- The rotor of a drone motor pulls upward on its shaft. A clip on the shaft, under the lower bearing, holds it. This part goes between clip and bearing, so that the clip can't touch the bearing's seal.
- Shaft: 11.99 mm.
- Bearing's inner ring: 15.8 mm outside; the seal begins there.
- Clip: 18.5 mm outside. Its groove begins 1.0 mm below the inner ring's face.
- Load: up to 147 N of thrust and 30 N from the bearings' preload spring, along the shaft.
- It turns with shaft and ring, at up to 4,440 rpm.
- Damp air with traces of crop chemicals.
- Needed: 1,800 a year.

The clip is wider than the bearing's inner ring, so without a spacer it would rub on the standing seal. The washer has to bear on the inner ring alone. Its outside is 15.5 mm, 0.15 mm inside the ring's edge all round.

The bore is 12.1 mm, which slides over the shaft and keeps the washer nearly central. It is 1 mm thick and fills the space down to the groove.

On its 74 mm2 face, 177 N makes only 2.4 MPa, so strength doesn't choose the material. Damp and chemicals do: stainless 303 resists them and cuts cleanly. The washer is turned from bar and passivated.

The model, in build123d:

```python
"""Thrust washer."""

from build123d import *

THRUST_WASHER = (12.1, 15.5, 1)
UP = (Align.CENTER, Align.CENTER, Align.MIN)


def rod(d, z0, z1, mode=Mode.ADD):
    with Locations((0, 0, min(z0, z1))):
        Cylinder(d / 2, abs(z1 - z0), align=UP, mode=mode)


def hole(d, z0, z1):
    rod(d, z0, z1, Mode.SUBTRACT)


def tube(d, wall, length):
    rod(d, 0, length)
    hole(d - 2 * wall, 0, length)


def make_ring(bore, d, t):
    with BuildPart() as ring:
        tube(d, (d - bore) / 2, t)
    return ring.part


result = make_ring(*THRUST_WASHER)
```
